Along a flipper arm, a rubber belt 160 mm wide tapers from a drum of 140 mm radius at the pivot to a wheel of 94 mm radius, 1,058 mm away. This wheel supports both runs of the belt 747 mm from the pivot. Cogs 22 mm wide and 15 mm high stand along the middle of the belt's inner face and must also keep it from wandering.

The wheel sits on a knurled steel sleeve, 56.1 mm across and 60 mm long, which holds the bearings. The sleeve's 5 mm end flange takes three 5.5 × 32 mm screws for plastics on a 72 mm circle. The arm's cheeks are 170 mm apart. A stair edge can press on the wheel with 13 kN, in wet grit. Supply 120 a year.

To touch both runs, the wheel must match the belt's taper at its own place: 140 - 46 × 747 / 1,058 = 107.5 mm radius, so 215 mm diameter.

Polyethylene needs no paint or grease, resists grit and is light. The stair's 13 kN on the 56 × 60 mm seat is about 4 MPa, which it bears easily. At 120 a year a mould wouldn't pay, so the wheel is turned from rod.

The tread is 100 mm wide, with a groove 28 mm wide and 18 mm deep in its middle. That gives the cogs 3 mm on each side and below, and the groove's walls guide the belt. Both sides are recessed by 20 mm, which leaves a 60 mm web as long as the sleeve and saves weight.

The bore is 56 mm, a light press on the knurl. Three 4.2 mm pilot holes, 30 mm deep, let the screws form their own threads and stop the wheel creeping on its sleeve.

The part in build123d (millimetres):

```python
"""Middle arm wheel."""

from math import cos, dist, radians, sin, tan
from types import SimpleNamespace as Sizes
from build123d import *

TAPPING = Sizes(d=5.5, length=32, head=(10.4, 2.6, 2), tip=(1.1, 4.4), pilot=4.2, clear=6)  # the screws for plastics that hold each wheel to its flange
ARM_AXLE_S = (337, 747, 1058)
BELT = Sizes(width=160, body=22, lug=16, cord=11, links=46, root=140, tip=94, lug_l=150, lug_w=25, notch=(13, 7), cog=(26, 16, 22, 15))
ARM_WHEEL = Sizes(width=100, web=60, rim=28, groove=(28, 18), bore=56, flange=(86, 5), ring=(72, 3))
ARM_WHEEL_D = [int(4 * (BELT.root - (BELT.root - BELT.tip) * s / ARM_AXLE_S[2])) / 2 for s in ARM_AXLE_S]


def polar(r, angle, centre=(0, 0)):
    return (centre[0] + r * cos(radians(angle)), centre[1] + r * sin(radians(angle)))


def ring_of(circle, count):
    """Points on a bolt circle, half a step off the X axis."""
    return [polar(circle / 2, (k + 0.5) * 360 / count) for k in range(count)]


def stepped(outside, inside=(), edge=0.5):
    """Half section of a turned piece. Rows, from z = 0 up, are (diameter, length) or (diameter, next diameter, length); every outer corner gets a lead-in."""
    def trace(rows):
        points, z = [], 0
        for row in rows:
            points += [(row[0] / 2, z), (row[-2] / 2, z + row[-1])]
            z += row[-1]
        return points

    skin = trace(outside)
    loop = skin + (trace(inside) or [(0, 0), (0, skin[-1][1])])[::-1]
    loop = [Vector(p) for k, p in enumerate(loop) if dist(p, loop[k - 1]) > 1e-6]
    points = []
    for before, here, after in zip(loop[-1:] + loop, loop, loop[1:] + loop[:1]):
        a, b = here - before, after - here
        size = min(edge, 0.4 * a.length, 0.4 * b.length)
        convex = a.normalized().cross(b.normalized()).Z > 0.99 and here.X > 0 and size > 0.25
        points += [here - a.normalized() * size, here + b.normalized() * size] if convex else [here]
    with BuildSketch(Plane.XZ, mode=Mode.PRIVATE) as section:
        Polygon(*[(p.X, p.Y) for p in points], align=None)
    return section.sketch


def pilot_hole(depth):
    """The blind hole for a screw that forms its own thread in polyethylene; it goes down from z = 0."""
    r = TAPPING.pilot / 2
    with BuildSketch(Plane.XZ, mode=Mode.PRIVATE) as section:
        Polygon((0, 0), (0, -depth - r * tan(radians(31))), (r, -depth), (r, 0), align=None)
    return Solid.revolve(section.sketch.face(), 360, Axis.Z)


def pilot_depth(flange_t):
    return TAPPING.length - flange_t + 3


d = ARM_WHEEL_D[1]

dish, (groove, deep) = (ARM_WHEEL.width - ARM_WHEEL.web) / 2, ARM_WHEEL.groove
tread = (d, (ARM_WHEEL.width - groove) / 2)
side = (d - 2 * ARM_WHEEL.rim, dish)
with BuildPart() as wheel:
    revolve(stepped([tread, (d - 2 * deep, groove), tread], [side, (ARM_WHEEL.bore, ARM_WHEEL.web), side], 1), Axis.Z)
    with Locations(*[(*spot, dish + ARM_WHEEL.web) for spot in ring_of(*ARM_WHEEL.ring)]):
        add(pilot_hole(pilot_depth(ARM_WHEEL.flange[1])), mode=Mode.SUBTRACT)

result = wheel.part
```
